- Holds the rear glass pane of a small picture frame, and turns aside by hand to free it. Four per frame, 240,000 a year.
- Datum: the pivot axis and the flat back of the plastic rail. Inward means toward the glass.
- Pivot: a screw shoulder 3.5 mm across, with 0.85 mm between rail and screw head. A wave washer shares that gap: 7 mm across, 0.8 mm high when free, 150 N/mm. It should press with 20 to 40 N.
- The rail's outer side is 4 mm outward. The glass pocket starts 7 mm inward, and the pane's edge is at 7.75 mm.
- The pane's rear face is 0.5 mm below the rail's back. The visible opening starts 11.5 mm inward, and the print under the pane at 25 mm.
- Press on the pane with about 2 N. Two clips on one side must not tip it over the print's edge; its weight resists with 47 Nmm.
- Turned 90 degrees, clear the pocket and stay within 2 mm of the rail's back.
- It shows through the glass, in a black frame.

A light, repeatable force over uneven glass asks for a soft leaf spring. This one is spring steel strip, 0.25 mm thick and 7 mm wide, stamped in a progressive die and painted black.

It reaches 17.5 mm from the pivot. The 14 mm beyond the washer's rim give 2.05 N/mm. The die bends the nose 8 degrees further than it sits, about 1 mm, so it presses with 2 N at 390 MPa. It bears 7.5 mm short of the print, where two clips make 31 Nmm against the pane's 47.

From the flat hub the leaf rises 0.7 mm, then slopes down at 10 degrees to the glass, so that the round nose rides over the edges of rail and pane. Both bends have a 2 mm inside radius, eight times the thickness.

The 3.7 mm hole turns freely on the shoulder. Turned aside, the clip reaches only 3.5 mm toward the pocket, which starts at 7.

CAD program (CadQuery, mm):

```python
"""Clip. Turn clip as it sits: pivot hole at the origin, hub on z = 0, nose toward +X."""

from math import cos, radians, sin, tan
import cadquery as cq

GLASS_SUNK = 0.5  # below the rails' backs, so that the thickest panes (2.2) don't stand in the clips' way
CLIP_W, CLIP_REACH, CLIP_END_R = 7, 17.5, 3.4
CLIP_T, CLIP_BEND_R, CLIP_HOLE = 0.25, 2, 3.7
ARCH, ARCH_RISE, NOSE_SLOPE = 0.7, 7, 10  # the round, sloping nose rides over the edges of rail and glass
CROWN_AT = CLIP_REACH - (ARCH + GLASS_SUNK) / tan(radians(NOSE_SLOPE))
KNEE_AT = CROWN_AT - ARCH / tan(radians(ARCH_RISE))

# Corners of the sheet's upper side, CLIP_T above the lower one
rise, slope = radians(ARCH_RISE), radians(NOSE_SLOPE)
miter = CLIP_T / cos((rise + slope) / 2)
knee_top = (KNEE_AT - CLIP_T * tan(rise / 2), CLIP_T)
crown_top = (CROWN_AT + miter * sin((slope - rise) / 2), ARCH + miter * cos((slope - rise) / 2))
nose_top = (CLIP_REACH + CLIP_T * sin(slope), -GLASS_SUNK + CLIP_T * cos(slope))


def bend(x, z):
    return cq.selectors.NearestToPointSelector((x, 0, z))


clip = (
    cq.Workplane("XZ")
    .polyline([
        (-CLIP_W / 2, 0), (KNEE_AT, 0), (CROWN_AT, ARCH), (CLIP_REACH, -GLASS_SUNK),
        nose_top, crown_top, knee_top, (-CLIP_W / 2, CLIP_T),
    ])
    .close()
    .extrude(CLIP_W / 2, both=True)
)

# Bends: CLIP_BEND_R inside, CLIP_BEND_R + CLIP_T outside
clip = clip.edges("|Y").edges(bend(KNEE_AT, 0)).fillet(CLIP_BEND_R + CLIP_T)
clip = clip.edges("|Y").edges(bend(*knee_top)).fillet(CLIP_BEND_R)
clip = clip.edges("|Y").edges(bend(CROWN_AT, ARCH)).fillet(CLIP_BEND_R)
clip = clip.edges("|Y").edges(bend(*crown_top)).fillet(CLIP_BEND_R + CLIP_T)

# Round ends and pivot hole
clip = clip.faces("<X or >X").edges("not |Y").fillet(CLIP_END_R)
clip = clip.cut(cq.Workplane("XY").circle(CLIP_HOLE / 2).extrude(CLIP_T, both=True))

result = clip
```
